Please design the first segment of the middle finger on a passive prosthetic hand. The datum is the knuckle's axis. There the segment straddles a fixed tongue 7.5 mm wide and 13 deep, on a 4 mm pin 18 mm long over all, and turns 0 to 90 degrees. Friction washers, 10 mm across and 0.5 thick, lie in seats in the tongue, 6 mm apart. The pin's head and springs need 2.2 mm of depth, and there's a thin M4 nut at the far side.

The fingertip's joint is parallel, 49 mm further out. The tip is a fork with an 8 mm slot and the same washers. It bends to a stop at 115 degrees. At 110 it has to lock and carry 1.6 N m from a bucket's handle, by a sprung bolt in the tip that is 6.5 mm wide and points at the joint. A 30 N push on the fingertip bends the knuckle with 2.6 N m. Outdoor use, 50 a year.

Fork, tongue and lock tooth in one piece would need a complicated mould, which 50 a year can't pay for. So it is printed in nylon powder, lying on its back, and both pivot holes are reamed.

The knuckle end is 18.2 × 17 mm, which leaves cheeks about 5 mm thick beside an 8 mm slot. Small bosses on the cheeks press the washers into their seats. The head's pocket leaves 3.3 mm of nylon between springs and washer.

The outer end is a tongue 7.5 mm wide, narrowed to 6 at the washers. The lock's tooth reaches 10.5 mm from the joint. Its flank is radial, so the load doesn't push the bolt back, and 1.7 mm high. With 1.6 N m at a mean radius of 9.65 mm it takes 166 N over 6.5 × 1.7 mm: 15 MPa. A groove of 2.5 mm radius at its foot takes the bolt's nose and spares the corner. The tooth's far side is a ramp, so the bolt rides over it by itself.

The part in build123d (millimetres):

```python
"""Middle base."""

import functools
import math
from collections import namedtuple
from build123d import *

NUT_FLATS = 7
Finger = namedtuple("Finger", "x z lean link tip widths depths spans hook")  # widths and depths at the base, the middle joint and the tip
SPAN = 16
LONG_SPAN = 18
MIDDLE = Finger(1.9, 88.5, 0, 49, 42.3, (18.2, 16.4, 12.6), (17, 16, 10.5), (LONG_SPAN, SPAN), 110)
FINGER_RANGE = 90
FINGER_EDGE_R = 4
FINGER_Y = -0.5
CHEEK, JOINT_GAP = 4.6, 4  # the fork's end lies CHEEK behind its pivot
CHEEK_RELIEF = [(2, -CHEEK - 1), (10, -CHEEK - 1), (10, 1.5)]  # y, z
TONGUE_WIDE, TONGUE_BACK, STOP, TONGUE_EDGE_R = 7.5, 7, 4.5, 0.8
SLOT_WIDE, ARCH_R = 8, 2.3  # the tongue's shoulder has the slot's own arch, so the stop bears across its whole width
HUB_R, HUB_GAP, HUB_WIDE = 6, 0.3, 6
MOUTH_DEEP, MOUTH_FLARE = 3.2, 4  # the bevel round the slot on the finger's back
HORN = (3.5, 2)  # the bevel across the end of a base segment: y, z
PIVOT_BORE = 4.1
PIN_HEAD_HIGH = 1
BRAKE_D = 10
BRAKE_THICK = 0.5
BRAKE_ROOM = 0.25
CUP_D = 8
CUP_FITTED = 0.45
SHIM_THICK = 0.3
STACK, STACK_ROOM, NUT_ROOM, NUT_SLOT = SHIM_THICK + 2 * CUP_FITTED + PIN_HEAD_HIGH, 0.3, 0.2, 2.6
CATCH_R, CATCH_LAND, HOOK_OVER = 10.5, 22, 5  # the tooth's radius, the degrees of its crest, and the degrees from the click to the stop
CATCH_BITE, CATCH_ROOT_R, CATCH_RUN_OUT = 1.7, 2.5, 25  # the flank's height, the round groove at its foot, and the slope of the groove's far side
CATCH_FRONT = 7  # the palm side of a toothed tongue, on which the hooked tip stops


def polar(radius, angle):
    return radius * math.cos(math.radians(angle)), radius * math.sin(math.radians(angle))


def bar(rows, edge_r, end_r=0):
    """A segment's skin through rows of z, width, depth, y and, if it is off centre, x; end_r rounds its far end."""
    with BuildPart() as skin:
        for z, width, depth, y, *x in rows:
            with BuildSketch(Plane((sum(x), y, z))):
                RectangleRounded(width, depth, edge_r)
        loft()
        if end_r:
            fillet(skin.faces().sort_by(Axis.Z)[-1].edges(), end_r)
    return skin.part


def catch_plan(gap=0):
    """The hook's tooth as it lies behind the bolt: a crest, and a ramp that leaves the hub at a tangent"""
    crest, hub = CATCH_R + gap, HUB_R + gap
    first, last = 0 if gap else math.degrees(math.acos(CATCH_ROOT_R / CATCH_R)), 90 + CATCH_LAND
    with BuildSketch() as plan:
        with BuildLine():
            arc = CenterArc((0, 0), crest, first, last - first)
            Polyline(arc @ 1, polar(hub, last + math.degrees(math.acos(hub / crest))), (0, 0), arc @ 0)
        make_face()
    return plan.sketch


def catch_root():
    """The groove that takes the bolt's nose, and gives the tooth a radial flank with a round root"""
    with BuildSketch() as plan:
        with Locations((CATCH_ROOT_R, CATCH_R - CATCH_BITE)):
            Circle(CATCH_ROOT_R)
            with Locations(Location(), Rot(0, 0, -CATCH_RUN_OUT)):
                Rectangle(2 * CATCH_ROOT_R, HUB_R, align=(Align.CENTER, Align.MIN))
    return plan.sketch


@functools.cache
def tongue(root, hook=0):
    """The link that stands in a fork, with a seat for a friction washer in each flank. Its shoulder and its flank meet the fork's roof at the two ends of the travel."""
    tooth, groove, seat = catch_plan(), catch_root(), BRAKE_D / 2 + BRAKE_ROOM
    with BuildPart() as link:
        with BuildSketch(Plane.YZ):
            Circle(HUB_R)
            Rectangle(2 * HUB_R, root, align=(Align.CENTER, Align.MAX))
        extrude(amount=TONGUE_WIDE / 2, both=True)
        fillet(link.edges().filter_by(Axis.Z).group_by(Axis.Y)[0], TONGUE_EDGE_R)
        with BuildSketch(Plane.XZ):
            with Locations((0, STOP)):
                RectangleRounded(SLOT_WIDE, 2 * root, ARCH_R, align=(Align.CENTER, Align.MAX))
                Rectangle(TONGUE_WIDE, root + STOP, align=(Align.CENTER, Align.MAX), mode=Mode.INTERSECT)
        extrude(amount=TONGUE_BACK)
        if hook:
            with BuildSketch(Plane.YZ):
                add(tooth, rotation=-hook)
                Rectangle(CATCH_FRONT, root, align=(Align.MIN, Align.MAX))
            extrude(amount=TONGUE_WIDE / 2, both=True)
            with BuildSketch(Plane.YZ):
                add(groove, rotation=-hook)
            extrude(amount=TONGUE_WIDE / 2, both=True, mode=Mode.SUBTRACT)
        with BuildSketch(Plane.YZ.offset(HUB_WIDE / 2), Plane.YZ.offset(-HUB_WIDE / 2 - 1)):
            Circle(seat)
            Rectangle(2 * seat, CATCH_R, align=(Align.CENTER, Align.MIN))
        extrude(amount=1, mode=Mode.SUBTRACT)
        with Locations(Plane.YZ):
            Hole(PIVOT_BORE / 2)
    return link.part


@functools.cache
def fork(span, travel=FINGER_RANGE, hub=HUB_WIDE, hooded=False, blind=False, toothed=False):
    """What a fork leaves out: the slot round the hub, arched and bevelled at the back or else hooded, less a boss for each friction washer;
    the pin's bore; a pocket for its head and springs, and one for its nut, which slides in under the skin of a blind cheek."""
    sweep, floor = catch_plan(HUB_GAP), span / 2 - STACK
    with BuildPart() as room:
        with BuildSketch(Plane.YZ):
            Circle(HUB_R + HUB_GAP)
            Rectangle(2 * (HUB_R + HUB_GAP), SPAN, align=(Align.CENTER, Align.MAX))
            with Locations(Rot(0, 0, travel - 90) * Pos(0, CATCH_FRONT if toothed else HUB_R)):
                Rectangle(SPAN, 24, align=(Align.MIN, Align.MAX))
            if toothed:
                add(sweep, rotation=HOOK_OVER)
        extrude(amount=(hub + SLOT_WIDE - HUB_WIDE) / 2, both=True)
        if not hooded:
            for y, flare in [(0, 0), (-TONGUE_BACK, 0), (-TONGUE_BACK - MOUTH_DEEP, MOUTH_FLARE)]:
                with BuildSketch(Plane.XZ.offset(-y)):
                    with Locations((0, STOP + flare)):
                        RectangleRounded(SLOT_WIDE + 1.6 * flare, 24, ARCH_R + flare, align=(Align.CENTER, Align.MAX))
            loft(ruled=True)
        with BuildSketch(Plane.YZ.offset(hub / 2 + BRAKE_THICK), Plane.YZ.offset(-hub / 2 - BRAKE_THICK - 1)):
            Circle(BRAKE_D / 2)
        extrude(amount=1, mode=Mode.SUBTRACT)
        with Locations(Plane.YZ):
            Cylinder(PIVOT_BORE / 2, 2 * floor)
        with BuildSketch(Plane.YZ.offset(floor)):
            Circle((CUP_D + STACK_ROOM) / 2)
            Rectangle(CUP_D + STACK_ROOM, SPAN, align=(Align.CENTER, Align.MAX))
        extrude(amount=2 * STACK)
        with BuildSketch(Plane.YZ.offset(-floor)):
            RegularPolygon((NUT_FLATS + NUT_ROOM) / 2, 6, major_radius=False, rotation=30 * blind)
            if blind:
                Rectangle(NUT_FLATS + NUT_ROOM, SPAN, align=(Align.CENTER, Align.MAX))
        extrude(amount=-NUT_SLOT if blind else -2 * STACK)
    return room.part


def tip_travel(finger):
    return finger.hook + HOOK_OVER if finger.hook else FINGER_RANGE


finger = MIDDLE

top = finger.link - CHEEK - JOINT_GAP
(wide, narrow, _), (deep, shallow, _) = finger.widths, finger.depths
skin = bar([(-CHEEK, wide, deep, FINGER_Y), (top / 2, (wide + narrow) / 2, deep, FINGER_Y), (top, narrow, shallow, FINGER_Y)], FINGER_EDGE_R)
link, room, back = tongue(CHEEK + JOINT_GAP + 4, finger.hook), fork(finger.spans[0]), FINGER_Y - shallow / 2
with BuildPart() as base:
    add(skin)
    with BuildSketch(Plane.YZ):
        Polygon(*CHEEK_RELIEF, align=None)
        Polygon((back + 2 * HORN[0], top + HORN[1]), (back - HORN[0], top + HORN[1]), (back - HORN[0], top - 2 * HORN[1]), align=None)
        if finger.hook:  # room for the hooked tip
            with Locations(Pos(0, finger.link) * Rot(0, 0, -tip_travel(finger)) * Pos(shallow / 2, 0)):
                Rectangle(shallow, finger.tip, align=(Align.MAX, Align.MIN))
    extrude(amount=wide, both=True, mode=Mode.SUBTRACT)
    add(room, mode=Mode.SUBTRACT)
    with Locations((0, 0, finger.link)):
        add(link)

result = base.part
```
